It carries a disposable syringe's piston up and down in a dispenser, 49.5 mm each way. The datum is the clamp lever's pivot, on the syringe's axis; x forward, z up, lowest position.

- Lever: fork cheeks 12.6 mm apart with 3.8 mm eyes. When shut, its lugs, 10 mm apart, push inward at z −15 to −19.
- Piston head: 7 mm across, top at z −15.2, V grooves 1 mm deep at −16.7, −18.3 and −19.9, flanks 30°. It enters from the front; with the lever shut it must have no play.
- Rack: 12 mm wide, rear face x 8.2, lower end z −0.5; 2.2 mm screw at z 2.7, shared with a leaf spring 5 mm wide.
- Housing: 22 mm wide inside at z −30, narrowing to 20.1 mm at a shelf at z 66, which ends the travel; corners there 1.2 mm in radius. Ribs stand 8.45 mm either side of the middle from x 5.6 forward.
- Brake: 3.5 mm plunger and 3 mm spring at z 2.7, pushing backward.
- Load 60 N along the axis; 10,000 a year.

The head must slide in freely and then be held without play, so something has to bend at every syringe change. I mould the holder in nylon with two jaws hanging from a 12 mm wide block. The lugs bend each jaw in by 3.2°, about 0.9 mm at the grooves. Over 15 mm, with a 2 mm root, that is a strain of about 1 %, and the jaws spring open again.

Each jaw has three ribs that enter the grooves by 0.6 mm and touch both flanks, with 0.1 mm of preload. Outside, a crest gives the lever its click.

Two studs of 3.6 mm carry the lever. Two shoes, 20 mm across, run in the housing and rise to z 16.5, so they meet the shelf after 49.5 mm.

The rack stands on two ledges between lips, with a shallow seat for the leaf spring behind it. One bore from the rear takes brake spring and plunger. Pockets from front and rear keep the walls even.

The model, in CadQuery:

```python
"""Piston holder."""

from math import radians, tan
import cadquery as cq

DRAFT = 0.6
BORE_DRAFT = 0.55
PITCH = 1
TEETH = 49
RESERVE = 0.5  # the rack's travel left after the last dose
FILL = TEETH * PITCH + RESERVE
BACK_X, HALF, FRONT, WALL = -2.5, 13, 20, 2
BORE = (BACK_X - HALF + WALL, HALF - WALL, FRONT - WALL, HALF - WALL, 1.5)
SHELF_Z = 96.5
SHELF_FILLET = 1.2
LOCK_X = 8.1
LOCK_Y = 8.45
PILOT_D = 1.75
PLUNGER_R = 1.7
PLUNGER_LENGTH = 5.5
PLUNGER_SPRING = dict(wire=0.45, outer=3, active_coils=10, free_length=11.7, fitted_length=8.7)
RACK_X = 10.7
RACK_WIDTH = 12
RACK_THICK = 3
RACK_Z = 30
RACK_SCREW_Z = 33.2
SYRINGE_X, PIVOT_Z, STUD_R = 2.5, 30.5, 1.8
HOLDER_HALF, HOLDER_BACK, HOLDER_UNDER, SHOULDER, SHOE_HALF, DRAG_END = 6, 6.5, -2.8, 5.3, 10, 14.6  # about the pivot
JAW_Y, JAW_ROOT_Y, JAW_HALF, JAW_KNEE, JAW_END = 4.5, 4, 4.5, -14.5, -21
JAW_SHUT, JAW_BITE, JAW_PRELOAD = 3.2, 0.6, 0.1  # degrees; the ribs' depth in the grooves; what the fork springs open
STRIP = 0.3
LEAF_WIDTH = 5
HEAD_R = 3.5
HEAD_GROOVES = (10.6, 12.2, 13.8)
GROOVE_HALF, GROOVE_FLANK = 0.7, 30


def lean(length, angle=DRAFT):
    return length * tan(radians(angle))


PLUNGER_BORE_R = PLUNGER_R + 0.1
DRAG_X = BORE[0] + lean(RACK_SCREW_Z, BORE_DRAFT) + PLUNGER_LENGTH
DRAG_SEAT = DRAG_X + PLUNGER_SPRING["fitted_length"]
JAW_HINGE_Y, JAW_ROOT_Z = (JAW_ROOT_Y + HOLDER_HALF) / 2, PIVOT_Z + HOLDER_UNDER - 0.2


def drafted(points, depth, x=0, angle=DRAFT):
    """A counter-clockwise (y, z) outline at x, drawn out along x with draft and sharp corners."""
    base = [cq.Vector(x, y, z) for y, z in points]
    inward = [cq.Vector(1, 0, 0).cross(b - a).normalized() for a, b in zip(base, base[1:] + base[:1])]
    end = [p + cq.Vector(depth, 0, 0) + (m + n) * (lean(abs(depth), angle) / (1 + m.dot(n)))
           for p, m, n in zip(base, inward[-1:] + inward[:-1], inward)]
    outlines = [base, end] + [[base[i - 1], base[i], end[i], end[i - 1]] for i in range(len(base))]
    faces = [cq.Face.makeFromWires(cq.Wire.makePolygon(outline, close=True)) for outline in outlines]
    return cq.Workplane(obj=cq.Solid.makeSolid(cq.Shell.makeShell(faces)))


def symmetric(half):
    """The whole outline from its half at positive y."""
    return half + [(-y, z) for y, z in reversed(half)]


front, screw = RACK_X - SYRINGE_X, RACK_SCREW_Z - PIVOT_Z

block = symmetric([(HOLDER_HALF, HOLDER_UNDER), (HOLDER_HALF, SHOULDER), (LOCK_Y - 0.3, SHOULDER), (LOCK_Y - 0.3, SHOULDER + 2)])
holder = drafted(block, front).union(drafted(block, -HOLDER_BACK))

# the shoes run in the bore, and meet the shelf when the syringe is full
shoe_top = SHELF_Z - FILL - PIVOT_Z
shoe = [(SHOE_HALF - 2.2, SHOULDER), (SHOE_HALF, SHOULDER), (SHOE_HALF, shoe_top - SHELF_FILLET),
        (SHOE_HALF - SHELF_FILLET, shoe_top), (SHOE_HALF - 2.2, shoe_top)]
shoes = drafted(shoe, LOCK_X - SYRINGE_X - 0.3).union(drafted(shoe, -HOLDER_BACK))
holder = holder.union(shoes).union(shoes.mirror("XZ"))

# the jaws' ribs wedge between both flanks of the grooves in the piston's head
crest, seat = GROOVE_HALF - lean(JAW_BITE, GROOVE_FLANK), HEAD_R - JAW_BITE - JAW_PRELOAD
root, hinge_z = crest + lean(0.7, GROOVE_FLANK), JAW_ROOT_Z - PIVOT_Z
swing = cq.Location((0, JAW_HINGE_Y, hinge_z), (1, 0, 0), JAW_SHUT)
ribs = [(swing * cq.Location((0, seat + out - JAW_HINGE_Y, z - PIVOT_Z + up - hinge_z))).toTuple()[0][1:]
        for z in HEAD_GROOVES for out, up in ((0.7, -root), (0, -crest), (0, crest), (0.7, root))]
jaw = [(JAW_ROOT_Y, HOLDER_UNDER + 1), (JAW_Y, JAW_KNEE), (JAW_Y, ribs[-1][1]), *ribs[::-1], (JAW_Y, ribs[0][1]),
       (JAW_Y, JAW_END), (HOLDER_HALF, JAW_END), (HOLDER_HALF, HOLDER_UNDER + 1)]
jaws = drafted(jaw, JAW_HALF).union(drafted(jaw, -JAW_HALF))
holder = holder.union(jaws).union(jaws.mirror("XZ"))

# a ramp and a crest for the lever's lugs
ramp = (
    cq.Workplane("XY", origin=(0, 0, JAW_END))
    .polyline([(0, HOLDER_HALF), (JAW_HALF, 5.55), (JAW_HALF, 7), (-JAW_HALF, 7), (-JAW_HALF, 5.65), (-1, 5.73)])
    .close()
    .extrude(HOLDER_UNDER - JAW_END)
)
holder = holder.cut(ramp).cut(ramp.mirror("XZ"))

# the rack stands on two ledges, between two lips
ledges = (
    cq.Workplane("YZ", origin=(front, 0, 0))
    .moveTo(LEAF_WIDTH / 2 + 0.2, HOLDER_UNDER + 0.1)
    .rect(3.1, RACK_Z - PIVOT_Z - HOLDER_UNDER - 0.1, centered=False)
    .moveTo(RACK_WIDTH / 2 + 0.05, SHOULDER + 0.1)
    .rect(1.9, 1.8, centered=False)
    .extrude(RACK_THICK - 0.6)
)
holder = holder.union(ledges).union(ledges.mirror("XZ"))

pocket = symmetric([(1.6, -1.2), (2.7, -0.4), (4.3, -0.4), (4.3, 5.5), (2.8, 5.5), (2.8, 1.2), (1.2, -0.1)])
for x, depth in ((front, 0.8 - front), (-HOLDER_BACK, HOLDER_BACK - 0.8)):
    holder = holder.cut(drafted(pocket, depth, x))

# seat of the leaf spring
holder = holder.cut(cq.Workplane("XY", origin=(front, 0, 1.5)).box(2 * STRIP, LEAF_WIDTH + 0.2, 9))

# bore of the drag plunger
seat_x = DRAG_SEAT - SYRINGE_X
boss = cq.Solid.makeCone(PLUNGER_BORE_R + 1.05, PLUNGER_BORE_R + 0.95, DRAG_END - HOLDER_BACK,
                         cq.Vector(-HOLDER_BACK, 0, screw), cq.Vector(-1, 0, 0))
bore = cq.Solid.makeCone(PLUNGER_BORE_R - 0.04, PLUNGER_BORE_R + 0.08, DRAG_END + seat_x,
                         cq.Vector(seat_x, 0, screw), cq.Vector(-1, 0, 0))
pilot = cq.Workplane("YZ", origin=(seat_x, 0, screw)).circle(PILOT_D / 2).extrude(15, both=True)
holder = holder.union(cq.Workplane(obj=boss)).cut(cq.Workplane(obj=bore)).cut(pilot)

# pivot studs
stud = (
    cq.Workplane("XZ", origin=(0, 0.5 - HOLDER_HALF, 0))
    .circle(STUD_R)
    .extrude(2)
    .faces("<Y")
    .chamfer(0.4)
)
holder = holder.union(stud).union(stud.mirror("XZ"))

result = holder
```
